- A ceramic electrode disc in a vacuum gauge hangs 0.1 mm above a metal foil. This part stands between the disc's lip and the ledge of the metal housing, and so helps to set that gap.
- Datum: the ledge. It lies in a 45 mm bore and reaches inward to 37.6 mm.
- Above: a flat shim, 44.6 mm outside and 38.6 mm inside, whose underside must lie 3.0 mm above the datum. The disc's lip rests on the shim; the disc's body, 37 mm across, passes down through the middle.
- A spring presses the stack down with 320 N.
- The housing is alloy 625 and grows 13 millionths per kelvin; the alumina disc grows about 7. The gauge is set up at 20 °C and runs at 80 °C, after one bake at 250 °C.
- It sits in a sealed vacuum for life, so it may give off no gas.
- Quantity: 1,500 a year.

Two things are asked: an exact height, and some give between a metal housing and a ceramic disc that grow unequally.

From 20 to 80 °C the housing outgrows the disc by 6e-6 x 60 x 21 = 0.008 mm at this radius, and in the bake by 6e-6 x 230 x 21 = 0.029 mm. The give comes from sliding, not from the wall. The upright wall is 0.8 mm thick, with a 41.6 mm bore, and stands 2.2 mm above its foot. Bending it by even 0.008 mm would take about 20 N per millimetre of its length, but the spring, at a friction of 0.3, lets only 320 x 0.3 / 133 = 0.7 N per millimetre through. So the faces slip, and the disc feels no more than that drag. The wall carries the spring easily: 320 N over 107 mm² is 3 MPa, if evenly spread.

So thin a wall needs a foot to place it. A flange 0.8 mm high and 44.8 mm across centres the ring in the 45 mm bore with 0.1 mm a side. Its lower edge has a 0.3 mm chamfer to lead it in. Above the flange the wall stands clear of the bore.

The ring is turned from alloy 625, the housing's own metal. Both end faces are then lapped to 3.0 mm, since a ring that is not parallel would tilt the disc over its 0.1 mm gap.

CAD program (OpenSCAD, mm):

```openscad
// Spacer ring.

$fn = 192;

EDGE = 0.3;  // chamfer on ends that enter a bore
STACK_D = 44.8;
SPACER_H = 3;
SPACER_BORE = 41.6;
SPACER_WALL = 0.8;

// Round piece from the (diameter, height) corners of its half section.
module turned(corners) {
    rotate_extrude()
        polygon([for (c = corners) [c[0] / 2, c[1]]]);
}

module spacer() {  // a thin upright wall on a wider foot that centres it
    wall_d = SPACER_BORE + 2 * SPACER_WALL;
    turned([
        [SPACER_BORE, 0],
        [STACK_D - 2 * EDGE, 0],
        [STACK_D, EDGE],
        [STACK_D, SPACER_WALL],
        [wall_d, SPACER_WALL],
        [wall_d, SPACER_H],
        [SPACER_BORE, SPACER_H]
    ]);
}

spacer();
```
